This part closes the back of a motorised camera joint and fixes it to a box tube. Heights are from the joint's output face. The motor housing ends at 36 mm: outside 80 mm, bore 70 mm, four M2.5 threads on a 75 mm circle. Its windings end at 33.5 mm. The rear bearing, 32 x 7 mm, starts at 29 mm; a wave spring pressed to 1.4 mm loads its outer ring from behind, and a 27 mm nut turns inside. A 68 mm driver board lies at 40 mm, on three M2.5 screws on a 60 mm circle, at 35, 160 and 275 degrees from the tube; the motor's lead comes up to it through a 7 mm hole, 28 mm off the axis. An 80 mm lid closes the joint at 58 mm, with three M2.5 screws on a 75 mm circle, at 70, 180 and 290 degrees; four notches in its edge, 5.2 mm wide with round ends, pass the heads of the housing screws. The tube, 40 x 20 x 1.5 mm, leaves at right angles, with its axis at 48 mm and its end 44 mm from the joint's axis; the joint's wires run into it. A hard landing puts 800 N crosswise, 213 mm in front of the output face. Dust must stay out. We need 120 a year.

Bearing seat, board room and tube joint have to keep their places to each other, so I mill them as one piece from 6061 plate; 120 a year would not repay a casting pattern and its machining.

A 69.88 mm spigot centres the head in the housing. The bearing's 32 mm seat ends at a lip 0.9 mm thick, which backs the spring; its 28 mm bore lets the nut through. The 3 mm end wall stays 1 mm clear of the windings. Behind it is a 69 mm room for the board, inside a 5.5 mm wall that holds the long housing screws. The lid's notches reach in to 34.9 mm from the axis. A room of 70 mm, like the housing's bore, would overlap them by 0.1 mm and let dust in through four slits; at 69 mm the wall reaches 0.4 mm further in than the notches, and the board still has 0.5 mm all round.

A stub of 36.8 x 16.5 mm reaches 28 mm into the tube, with a thin gap for adhesive and a cross hole for M4 screws. A 12 mm bore carries the wires. The landing makes 800 N x 261 mm = 209 N m, about 140 MPa at the stub's root, which 6061-T6 bears.

CAD program (CadQuery, mm):

```python
"""Joint head."""

from math import cos, hypot, radians, sin
import cadquery as cq

PITCH = {2.5: 0.45, 3: 0.5, 4: 0.7, 5: 0.8, 6.35: 1.27}
LEAD_IN = 0.5
ARM_ANGLES = (45, 135, 225, 315)


def circle_of(radius, angles):
    return [(radius * cos(radians(a)), radius * sin(radians(a))) for a in angles]


JOINT_D = 80
HOUSING_L = 36
HEAD_TOP = 58
STATOR_D = 70
BEARING_D = 32
BEARING_W = 7
BEARING_Z = (1.5, 29)
BEARING_BOSS = 36
WAVE_FITTED = 1.4
REAR_SEAT = BEARING_W + WAVE_FITTED  # the front bearing is bonded and locates the shaft; a wave spring preloads the rear one with 55 N
SPRING_LIP, COLLAR_D, COLLAR_Z = 28, 34, 38.3
SHIELD_Z = (34.5, 37.5)
RIM_SCREW_R = 37.5
HEAD_SCREW_HOLE = 2.7
LID_THREAD = 7
HEAD_SCREWS = circle_of(RIM_SCREW_R, ARM_ANGLES)
LID_SCREWS = circle_of(RIM_SCREW_R, (70, 180, 290))
JOINT_BOARD_Z = 40
BOARD_ROOM_D = 69  # its wall closes the lid's notches, which reach in to 34.9 from the axis
BOARD_BOSS_ANGLES = (35, 160, 275)
JOINT_BOARD_SCREWS = circle_of(30, BOARD_BOSS_ANGLES)
MOTOR_LEAD, MOTOR_LEAD_D = (-16, 23), 7
LUG_Z, LUG_SHOULDER, LUG_END, LUG_SCREW, LUG_WAY = 48, 44, 72, 60, 12
BAR_W = 40
BAR_H = 20
BAR_WALL = 1.5


def bores(points, z, d, depth):
    """Holes in a face that looks up at height z."""
    return cq.Workplane("XY", origin=(0, 0, z)).pushPoints(points).circle(d / 2).extrude(-depth)


def tapped(points, z, d, depth):
    """Blind threads; the tap drill runs two pitches further."""
    return bores(points, z, d, depth).union(bores(points, z, d - PITCH[d], depth + 2 * PITCH[d]))


def half_section(points):
    """The profile of a round piece, from diameters and heights."""
    return cq.Workplane("XZ").polyline([(d / 2, z) for d, z in points]).close()


HEAD_PILOT = STATOR_D - 0.12


def lug(d):
    """The stub along +x that the end of a 40 x 20 tube is bonded and screwed on."""
    root = (
        cq.Workplane("XY", origin=(0, 0, LUG_Z - BAR_H / 2))
        .circle(d / 2)
        .extrude(BAR_H)
        .union(
            cq.Workplane("XY", origin=(0, 0, LUG_Z))
            .box(LUG_SHOULDER, BAR_W, BAR_H, centered=(False, True, True))
        )
        .edges("|Z")
        .edges("<X")
        .fillet(8.5)
    )
    spigot = (
        cq.Workplane("YZ", origin=(LUG_SHOULDER, 0, LUG_Z))
        .rect(LUG_W, LUG_H)
        .extrude(LUG_END - LUG_SHOULDER)
        .edges("|X")
        .fillet(3)
        .faces(">X")
        .edges()
        .chamfer(LEAD_IN)
    )
    screw = cq.Workplane("XZ", origin=(LUG_SCREW, 0, LUG_Z)).circle(4 / 2).extrude(LUG_W / 2, both=True)
    lead_in = cq.Solid.makeCone(
        (LUG_WAY + 2) / 2, (LUG_WAY - 1) / 2, 1.5, cq.Vector(LUG_END, 0, LUG_Z), cq.Vector(-1, 0, 0)
    )
    return root.union(spigot).cut(screw).cut(cq.Workplane(obj=lead_in))


LUG_W, LUG_H = BAR_W - 2 * BAR_WALL - 0.2, BAR_H - 2 * BAR_WALL - 0.5  # the bond gap takes up a degree of error in a bend

head = half_section([(BEARING_D, BEARING_Z[1] + LEAD_IN), (BEARING_D + 2 * LEAD_IN, BEARING_Z[1]), (BEARING_BOSS, BEARING_Z[1]),
                     (BEARING_BOSS, SHIELD_Z[0]), (HEAD_PILOT, SHIELD_Z[0]), (HEAD_PILOT, HOUSING_L), (JOINT_D, HOUSING_L),
                     (JOINT_D, HEAD_TOP), (SPRING_LIP, HEAD_TOP), (SPRING_LIP, BEARING_Z[1] + REAR_SEAT),
                     (BEARING_D, BEARING_Z[1] + REAR_SEAT)]).revolve(360, (0, 0, 0), (0, 1, 0))
head = head.union(lug(JOINT_D))
head = head.cut(cq.Workplane("YZ", origin=(LUG_END, 0, LUG_Z)).circle(LUG_WAY / 2).extrude(-(LUG_END - 30)))
head = head.cut(bores([(0, 0)], HEAD_TOP, BOARD_ROOM_D, HEAD_TOP - JOINT_BOARD_Z))

WELL_DEPTH = JOINT_BOARD_Z - SHIELD_Z[1]
well = bores([(0, 0)], JOINT_BOARD_Z, STATOR_D - 4, WELL_DEPTH)
for angle in BOARD_BOSS_ANGLES:  # bosses under the board
    boss = bores([(31.5, 0)], JOINT_BOARD_Z, 9, WELL_DEPTH)
    well = well.cut(boss.rotate((0, 0, 0), (0, 0, 1), angle))
well = (
    well.edges("|Z")
    .filter(lambda e: min(hypot(e.Center().x - x, e.Center().y - y) for x, y in JOINT_BOARD_SCREWS) < 7)
    .fillet(3.5)
    .cut(bores([(0, 0)], JOINT_BOARD_Z, COLLAR_D, WELL_DEPTH))
)
head = head.cut(well)

head = (
    head.cut(bores([(0, 0)], JOINT_BOARD_Z, COLLAR_D, JOINT_BOARD_Z - COLLAR_Z))
    .cut(bores([(0, 0)], COLLAR_Z, SPRING_LIP, REAR_SEAT))
    .cut(bores(HEAD_SCREWS, HEAD_TOP, HEAD_SCREW_HOLE, HEAD_TOP - HOUSING_L))
    .cut(tapped(LID_SCREWS, HEAD_TOP, 2.5, LID_THREAD))
    .cut(bores(JOINT_BOARD_SCREWS, JOINT_BOARD_Z, 2.5, JOINT_BOARD_Z - SHIELD_Z[0]))
    .cut(bores([MOTOR_LEAD], JOINT_BOARD_Z, MOTOR_LEAD_D, JOINT_BOARD_Z - SHIELD_Z[0]))
)

result = head
```
